Along a robot's forearm runs a suction hose, and beside it a spring retractor for the gripper's cable. This part carries both out past the forearm's mounting plate. One per robot, 400 a year.

Datum: its rear end, measured forward.

- Held by two blocks, 18 mm thick, centred at 70 and 295, each with an M8 clamping screw from above. Their openings will be cut to suit.
- Hose rings stand on top at 440 and 715. Each has a 40 mm square foot with two M8 threads, 20 apart lengthwise, screwed from below.
- The retractor's post bolts to the right side at 515, over a spacer 30 mm thick, with two M8 screws, 22 apart, which enter by 15 mm.
- Loads beyond the second block: about 1.5 kg at the first ring, 2.5 kg at the last, 3.5 kg at the post, all shaken at 1 g; the retractor pulls 110 N lengthwise, 140 above the centre line and 112 to its right.
- Keep it light: it rides on the arm.

Screws meet this part from three sides, and that decides more than strength does. A tube would crush under the ring screws and offer no depth for the post's threads. So I saw it from solid 30 mm square 6061-T6 bar, which also costs less than milling. It is 740 long and weighs 1.8 kg. Such bar comes with nearly sharp corners, so its four long edges are routed to the 3 mm radius drawn.

Thirty millimetres gives the post's M8 threads their 15 mm with metal behind, and leaves 21 beside the 9 mm holes that take the ring screws up from below. The clamping screws have short threads in the top face at 70 and 295, so the bar can't slide in its blocks.

At the second block the weights, doubled for 1 g, and the retractor's pull add up to about 60 N m. Even on a section weakened by a 9 mm hole, 3,150 mm³, that would be 19 MPa. The pull also bends the bar sideways, by 110 N x 112 mm = 12 N m; on 4,380 mm³ that adds 3 MPa. The 22 MPa in all is far below the 240 at which 6061-T6 yields.

All holes are drilled in one jig. The bar is anodised.

CAD program (build123d, mm):

```python
"""Boom. x points forward, y to the left and z up. The rear end, the brief's datum, lies at x = 570, and the centre line at y = 62, z = 150."""

import math
from dataclasses import dataclass, replace
from functools import cache
from build123d import *

X, Y, Z = Vector(1, 0, 0), Vector(0, 1, 0), Vector(0, 0, 1)
ORIGIN = Vector(0, 0, 0)
CUT = Mode.SUBTRACT
PITCH = {4: 0.7, 5: 0.8, 6: 1, 8: 1.25, 10: 1.5, 12: 1.75, 16: 2, 20: 2.5}
TAP_DRILL = {4: 3.3, 5: 4.2, 6: 5, 8: 6.8, 10: 8.5, 12: 10.2, 16: 14, 20: 17.5}
CLEARANCE = {4: 4.5, 5: 5.5, 6: 6.6, 8: 9, 10: 11, 12: 13.5, 16: 17.5, 20: 22}
HEAD = {4: 7, 5: 8.5, 6: 10, 8: 13, 10: 16, 12: 18, 16: 24, 20: 30}
COUNTERBORE = {5: 10, 6: 11, 8: 15, 10: 18, 12: 20, 16: 26, 20: 36}
HEX_KEY = {4: 3, 5: 4, 6: 5, 8: 6, 10: 8, 12: 10, 16: 14, 20: 17}
DRILL_POINT = 0.3  # of the diameter, at 118 degrees
LEAD_IN = 1


def at(way, point=ORIGIN, toward=None):
    """The place at point whose z runs along way, and whose x runs along toward."""
    return Plane(point, x_dir=toward or (Y if abs(way.X) > 0.99 else X - way * way.X), z_dir=way).location


def turned_by(place, way):
    return (Location((0, 0, 0), place.orientation) * Pos(way)).position


def spots(way, centre, pairs):
    return [(at(way, centre) * Pos(u, v)).position for u, v in pairs]


@dataclass(frozen=True)
class Holes:
    """Like holes. way points out of the metal. kind: drill, blind, tap or ream. sink: (diameter, depth) of a counterbore; cone: diameter of a countersink;
    fine: the pitch of a fine thread; port: the tap drill's whole depth, where it isn't two pitches more than the thread's."""
    way: Vector
    points: list
    d: float
    depth: float
    kind: str = "drill"
    sink: tuple = None
    cone: float = 0
    fine: float = 0
    port: float = 0

    @property
    def pilot(self):
        """Diameter and depth of the drilled hole."""
        if self.kind == "tap":
            return self.d - self.fine if self.fine else TAP_DRILL[self.d], self.port or self.depth + 2 * PITCH[self.d]
        return (self.d - 0.2, self.depth + 2) if self.kind == "ream" else (self.d, self.depth)


@dataclass(frozen=True)
class Bore:
    """A machined round seat. way points out of the metal; below: how far under mouth its lead-in lies (None: it has none)."""
    way: Vector
    mouth: Vector
    d: float
    depth: float
    below: float = 0


@dataclass(frozen=True)
class Slot:
    """A dowel's hole beside another dowel or a pilot: it fits across, and leaves the dowel half the travel each way along."""
    way: Vector
    points: list
    along: Vector
    d: float
    depth: float
    travel: float = 4


@dataclass(frozen=True)
class Screws:
    """A set of screws. points lie where the tapped holes begin; way points to the heads, which bear grip further out."""
    way: Vector
    points: list
    size: int
    length: int
    grip: float
    head: str = "ISO4762"

    def moved(self, place):
        return replace(self, way=turned_by(place, self.way), points=[(place * Pos(p)).position for p in self.points])

    def tapped(self, through=0):
        return Holes(self.way, self.points, self.size, (through or self.length - self.grip) + 2 * PITCH[self.size], "tap")

    def passing(self, sunk=0, start=None):
        top = self.grip + sunk if start is None else start
        return Holes(self.way, [p + self.way * top for p in self.points], CLEARANCE[self.size], top,
                     sink=(COUNTERBORE[self.size], sunk) if sunk else None, cone=2.24 * self.size * (self.head == "ISO10642"))

    def threads(self):
        return [{"male": False, "d": self.size, "pitch": PITCH[self.size], "from": list(p), "to": list(p - self.way * self.tapped().depth)} for p in self.points]

    def fitted(self, *frames):
        return [frame * at(self.way, p + self.way * self.grip) * make_screw(self.head, self.size, self.length) for frame in frames for p in self.points]


FLOOR = Location()
PAD_TOP = 100
CARRIER_T = 10
CARRIER_TOP = PAD_TOP + CARRIER_T
BOOM, BOOM_X, BOOM_Y, BOOM_Z = (30, 3), (570, 1310), 62, CARRIER_TOP + 40  # solid bar: across, corner radius
BOOM_BLOCK, BOOM_BLOCKS_X = (18, 84, 70), (640, 865)
BOOM_LOCK_SCREW = Screws(Z, [Z * (BOOM_Z - CARRIER_TOP + BOOM[0] / 2)], 8, 25, BOOM_BLOCK[2] - BOOM_Z + CARRIER_TOP - BOOM[0] / 2)
BOOM_BLOCKS = [Pos(x, BOOM_Y, CARRIER_TOP) for x in BOOM_BLOCKS_X]
RING_SCREWS = Screws(-Z, spots(Z, ORIGIN, [(-10, 0), (10, 0)]), 8, 30, CARRIER_T)
BOOM_RING_SCREWS = replace(RING_SCREWS, length=50, grip=BOOM[0])
BOOM_RINGS = [Pos(x, BOOM_Y, BOOM_Z + BOOM[0] / 2) for x in (1010, 1285)]
POST_X = 1085
POST_SCREWS = Screws(-Y, [Vector(POST_X + dx, BOOM_Y - BOOM[0] / 2, BOOM_Z) for dx in (-11, 11)], 8, 55, BOOM[0] + CARRIER_T)


def slab(place, size, height, mode=Mode.ADD, taper=0, edge=0):
    """A rounded rectangle (length, width, corner radius) raised from place; edge rounds its far rim."""
    with BuildSketch(Plane(place)) as plan:
        RectangleRounded(*size)
    raise_from(plan.sketch, place, height, mode, taper, edge)


def raise_from(sketch, place, height, mode=Mode.ADD, taper=0, edge=0):
    way, face = Plane(place).z_dir * math.copysign(1, height), sketch.face()
    body = extrude(face if face.normal_at().dot(way) > 0 else -face, abs(height), taper=taper, mode=Mode.PRIVATE).solid()
    add(body.fillet(edge, body.faces().sort_by(Axis(ORIGIN, way))[-1].edges()) if edge else body, mode=mode)


def spin(line, place=FLOOR, mode=Mode.ADD, corner=0, only=None):
    """A closed line of (radius, z), revolved about the z of place. corner rounds all its corners, or only some."""
    with BuildSketch(Plane(place * Plane.XZ.location)) as half:
        Polygon(*line, align=None)
        if corner:
            fillet([v for v in half.vertices() if v.X > 0 and any(math.dist((v.X, v.Y), p) < 0.01 for p in only or line)], corner)
    revolve(half.sketch, Axis(place), mode=mode)


def cutter(line):
    return Solid.revolve(Face(Wire.make_polygon([(r, 0, -depth) for r, depth in line])), 360, Axis.Z)


def machine(*features):
    """Cuts bores, holes and slots."""
    for f in features:
        r = f.d / 2
        if isinstance(f, Slot):
            with BuildSketch(*[Plane(at(f.way, p, f.along)) for p in f.points]) as plan:
                SlotCenterToCenter(f.travel, f.d)
            extrude(plan.sketch, f.depth, dir=-f.way, mode=CUT)
            continue
        if isinstance(f, Bore):
            mouth = [(r, 0)] if f.below is None else [(r + LEAD_IN, 0)] * bool(f.below) + [(r + LEAD_IN, f.below), (r, f.below + LEAD_IN)]
            line, points = [(0, 0), *mouth, (r, f.depth), (0, f.depth)], [f.mouth]
        else:
            (small, deep), points = f.pilot, f.points
            mouth = [(f.sink[0] / 2, 0), (f.sink[0] / 2, f.sink[1]), (r, f.sink[1])] if f.sink else [(f.cone / 2, 0), (r, f.cone / 2 - r)] if f.cone else [(r, 0)]
            line = [(0, 0), *mouth, (r, f.depth)] + [(small / 2, f.depth), (small / 2, deep)] * (deep > f.depth) + [(0, deep + DRILL_POINT * small * (f.kind != "drill"))]
        with Locations(*[at(f.way, p) for p in points]):
            add(cutter(line), mode=CUT)


def plate(size, thickness, *work, place=FLOOR):
    with BuildPart() as piece:
        slab(place, size, thickness)
        machine(*work)
    return piece.part


BOOM_WORK = [*(BOOM_RING_SCREWS.moved(ring).passing() for ring in BOOM_RINGS), *(BOOM_LOCK_SCREW.moved(block).tapped() for block in BOOM_BLOCKS), POST_SCREWS.tapped()]


@cache
def make_screw(head, size, length):
    with BuildPart() as screw:
        r, tip = size / 2, [(0, -length), (size / 2 - 0.6, -length), (size / 2, 0.6 - length)]
        if head == "ISO4762":
            top, key = size, HEX_KEY[size]
            spin(tip + [(r, 0), (HEAD[size] / 2, 0), (HEAD[size] / 2, 0.9 * top), (HEAD[size] / 2 - 0.1 * top, top), (0, top)])
        elif head == "ISO7380":
            top, key = 0.55 * size, HEX_KEY[size] - 1
            spin(tip + [(r, 0), (1.75 * r, 0), (1.75 * r, 0.15 * top), (1.4 * r, 0.65 * top), (0.8 * r, top), (0, top)])
        else:
            top, key = 0, HEX_KEY[size] - 1
            spin(tip + [(r, -1.24 * r), (2.24 * r, 0), (0, 0)])
        with BuildSketch(Plane.XY.offset(top)):
            RegularPolygon(key / 2, 6, major_radius=False)
        extrude(amount=-0.4 * size, mode=CUT)
    return screw.part


result = plate((BOOM[0], *BOOM), BOOM_X[1] - BOOM_X[0], *BOOM_WORK, place=at(X, Vector(BOOM_X[0], BOOM_Y, BOOM_Z)))
```
